A battery bay hangs beside a drone's frame, on two spacers one behind the other. Please design the spacer.

Measure x outward from the frame's side plate and heights from the underside of the bay's floor. The plate's face is at x 0 and the bay's wall pad at x 71. Two M6 bolts run from plate to bay at heights 200 and 232, on the spacer's centre line, and are tightened fully. Ribs on the bay stand on both sides, 40.8 mm apart. The pad reaches from height 186 to 248.

The pack weighs 14.7 kg, and its centre is at x 156. A hard landing triples its weight: 433 N for the bay, half of it for each spacer. Expect rain and constant vibration. We need 16,000 a year.

Half of 433 N at 156 mm bends each spacer with 34 N m at the frame. Over the bolts' 32 mm spacing that is about 1.1 kN. Most of it eases the clamping at the upper bolt, and only the smaller part adds to that bolt's preload.

The shape is the same all along the drone's length, so I extrude it in 6063-T6, saw it to 40 mm and drill two 6.6 mm holes. The length fits between the ribs. At this volume the extrusion die is soon paid for, and there is no casting to machine.

The section is 71 mm deep. It is 76 mm high at the frame, where the moment is greatest, and 52 mm at the bay, inside the pad. Walls are 3 mm.

The bolts pass through hollow chambers, and their clamping would bow the end walls inward. Two 3 mm webs therefore run from end wall to end wall, 6.5 mm from the bolt axes, and carry that force directly.

CAD program (CadQuery, mm):

```python
"""Bay strut. x runs outward from the side plate, y up from the underside of the bay's floor, z along the drone from the strut's middle."""

import cadquery as cq

CLEAR = {2: 2.4, 3: 3.4, 4: 4.5, 5: 5.5, 6: 6.6, 8: 9, 10: 11}

BEAM_W = 30
SIDE_BEAM = (205, -80)
FLANK = SIDE_BEAM[0] + BEAM_W / 2

HANGER_H = 5
BAY_AT = (381, 14, 148)
STRUT_Z = (200, 232)
STRUT_L = 40
BAY_PAD = 85
STRUT_SPAN = BAY_AT[0] - BAY_PAD - FLANK - HANGER_H
STRUT_PLAN = [(0, 186), (STRUT_SPAN, 190), (STRUT_SPAN, 242), (0, 262)]
STRUT_WEBS = (STRUT_Z[0] + 6.5, STRUT_Z[1] - 6.5)  # they bear the bolts' clamping

webs = (
    cq.Workplane("XY")
    .pushPoints([(STRUT_SPAN / 2, y) for y in STRUT_WEBS])
    .rect(STRUT_SPAN, 3)
    .extrude(STRUT_L / 2, both=True)
)
voids = (
    cq.Workplane("XY")
    .polyline(STRUT_PLAN)
    .close()
    .offset2D(-3, "intersection")
    .extrude(STRUT_L / 2, both=True)
    .cut(webs)
    .edges("|Z")
    .fillet(1)
)
holes = (
    cq.Workplane("YZ")
    .pushPoints([(z, 0) for z in STRUT_Z])
    .circle(CLEAR[6] / 2)
    .extrude(STRUT_SPAN + 1)
)

result = (
    cq.Workplane("XY")
    .polyline(STRUT_PLAN)
    .close()
    .extrude(STRUT_L / 2, both=True)
    .edges("|Z")
    .fillet(1)
    .cut(voids)
    .cut(holes)
)
```
